The feedback cable of a servo motor ends in a seven-way plug. Design the socket body for it, 20,000 a year. Datum: centre of its underside, z up.

Plug side, fixed:
- top face at z = 8, cavity floor at z = 2;
- cavity 14 x 3.4 mm, centred, plus a key space from x = -2.8 to 4, up to y = 5.6;
- pins 0.5 x 0.3 mm, 8 long, tips at z = 6.5: four at y = 0 and three at y = 2.8, pitch 1.8;
- two M2 plug screws at (-6.3, -4.6) and (6.3, 4.6), for bought brass inserts 3 x 4 mm;
- two slots 0.7 x 2 mm, 0.6 deep, in the top face at x = -7.8 and 7.8;
- a pip 2 mm across and 0.15 high at (2.4, -4.7), on the ledge at z = 2.

Cover side:
- recess 17.6 x 14.2 mm, 1 deep;
- O-ring 8 x 1.5 round the pin tails, centred at y = 1.2, in a seat 1.15 deep below the recess's floor;
- two 1.7 x 6 tapping screws at (6.5, -4.8) and (-6.5, 4.8), with blind holes below, 1.3 mm across and 4.6 deep.

With the plug fitted, no water may pass. Pins must not shift when plugged.

Seven pins have to be tight and firmly held, so the body is moulded round them, in flame-retardant PBT-GF30.

The base is 17.4 x 14 mm and 2 mm thick. It drops into the recess with 0.1 mm all round, and its flat underside presses on the O-ring. With 2 mm under their heads, the 6 mm tapping screws reach 4 mm into their holes. The pins' shoulders are buried in this base, so plugging cannot push them through.

Above it, a tower rises to z = 8 with the plug's keyed cavity. Two opposite corners are cut down to the base, which gives the tapping screws' heads their place. The other two stay full height for the brass inserts, with about 0.8 mm of resin round each at the thinnest. The insert holes are 5.5 mm deep for 4 mm inserts, which leaves room for the screws' tips. They are 2.7 mm wide, 0.3 mm less than the inserts, which are set in hot so that the resin flows into their knurls. In 3 mm holes the knurls would have nothing to bite into, and the plug's screws could pull the inserts out. Pressed in cold, the inserts could split the thin wall.

Tower and cavity have 0.6° of draft and open the same way.

The part in build123d (millimetres):

```python
"""Encoder socket."""

from build123d import *

MOULD_DRAFT = 0.6
CONTACT_POINT = 0.4
BASE_SIZE, BASE_R, BASE_T = (17.4, 14), 2.2, 2
TOWER_H, TOWER_Y, TOWER_X = 8, 2.9, 3.9
CORNER_X, CORNER_Y = 6.5, 4.8
MOUTH_SIZE, KEYWAY_X, KEYWAY_Y = (14, 3.4), (-2.8, 4), 5.6
END_SLOT_X, END_SLOT_SIZE = 7.8, (0.7, 2, 0.6)
PIP_AT, PIP_D, PIP_H = (2.4, -4.7), 2, 0.15
INSERT_D, INSERT_L = 3, 4
INSERT_GRIP = 0.3  # the hole is so much narrower than the insert, which is set in hot
INSERT_INSET = 0.2  # from the corner's centre, for 0.8 of wall all round
PIN_W, PIN_T, PIN_L, PIN_TAIL, PIN_PITCH, PIN_ROW = 0.5, 0.3, 8, 1.5, 1.8, 2.8
PIN_SHOULDER_W, PIN_SHOULDER_L = 1, 0.6  # it anchors the pin in the moulding
LOW = (Align.CENTER, Align.CENTER, Align.MIN)
HIGH = (Align.CENTER, Align.CENTER, Align.MAX)


def mirrored(points):
    """The other side of a symmetric outline, on the way back."""
    return [(-x, y) for x, y in points[::-1]]


PIN_AT = [((k - 1.5) * PIN_PITCH, 0) for k in range(4)] + [((k - 1) * PIN_PITCH, PIN_ROW) for k in range(3)]
INSERT_AT = [(side * (CORNER_X - INSERT_INSET), side * (CORNER_Y - INSERT_INSET)) for side in (-1, 1)]
SOCKET_SCREW_AT = [(CORNER_X, -CORNER_Y), (-CORNER_X, CORNER_Y)]


def drafted(sketch, length, angle):
    """A sketch extruded with draft: a positive angle narrows it on its way."""
    face = sketch.faces()[0]
    way = face.normal_at() * length
    prism = Solid.extrude(face, way)
    return prism.draft([f for f in prism.faces() if abs(f.normal_at().dot(way)) < 0.01], Plane(face.center(), z_dir=way), angle)


def pin_outline():
    half, shoulder, under = PIN_W / 2, PIN_SHOULDER_W / 2, PIN_TAIL + (BASE_T - PIN_SHOULDER_L) / 2
    side = [(half, 0), (half, under), (shoulder, under), (shoulder, under + PIN_SHOULDER_L), (half, under + PIN_SHOULDER_L), (half, PIN_L - CONTACT_POINT), (half / 2, PIN_L)]
    return side + mirrored(side)


def make_encoder_pin():
    with BuildPart() as pin:
        with BuildSketch(Plane.XZ):
            Polygon(*pin_outline(), align=None)
        extrude(amount=PIN_T / 2, both=True)
    return pin.part


half_x, half_y, pin = BASE_SIZE[0] / 2, BASE_SIZE[1] / 2, make_encoder_pin()
with BuildPart() as socket:
    with BuildSketch():
        RectangleRounded(*BASE_SIZE, BASE_R)
    extrude(amount=BASE_T)
    with BuildSketch(Plane.XY.offset(BASE_T)) as tower:
        RectangleRounded(*BASE_SIZE, BASE_R)
        with Locations((-TOWER_X, -TOWER_Y)):
            Rectangle(2 * half_x, half_y, align=(Align.MIN, Align.MAX), mode=Mode.SUBTRACT)
        with Locations((-TOWER_X, TOWER_Y)):
            Rectangle(half_x, half_y, align=(Align.MAX, Align.MIN), mode=Mode.SUBTRACT)
        fillet([v for v in tower.vertices() if abs(v.X + TOWER_X) < 0.01 or abs(abs(v.Y) - TOWER_Y) < 0.01], 0.4)
    add(drafted(tower.sketch, TOWER_H - BASE_T, MOULD_DRAFT))
    with BuildSketch(Plane.XY.offset(TOWER_H)) as mouth:
        Rectangle(*MOUTH_SIZE)
        with Locations((KEYWAY_X[0], 0)):
            Rectangle(KEYWAY_X[1] - KEYWAY_X[0], KEYWAY_Y, align=Align.MIN)
    add(drafted(mouth.sketch, BASE_T - TOWER_H, MOULD_DRAFT), mode=Mode.SUBTRACT)
    with Locations((0, 0, TOWER_H)):
        with GridLocations(2 * END_SLOT_X, 1, 2, 1):
            Box(*END_SLOT_SIZE, align=HIGH, mode=Mode.SUBTRACT)
        with Locations(*INSERT_AT):
            Cylinder((INSERT_D - INSERT_GRIP) / 2, INSERT_L + 1.5, align=HIGH, mode=Mode.SUBTRACT)
    with Locations(*SOCKET_SCREW_AT):
        Cylinder(0.95, BASE_T, align=LOW, mode=Mode.SUBTRACT)
    with Locations((*PIP_AT, BASE_T)):
        Cylinder(PIP_D / 2, PIP_H, align=LOW)
    with Locations(*[(x, y, -PIN_TAIL) for x, y in PIN_AT]):
        add(pin, mode=Mode.SUBTRACT)

result = socket.part
```
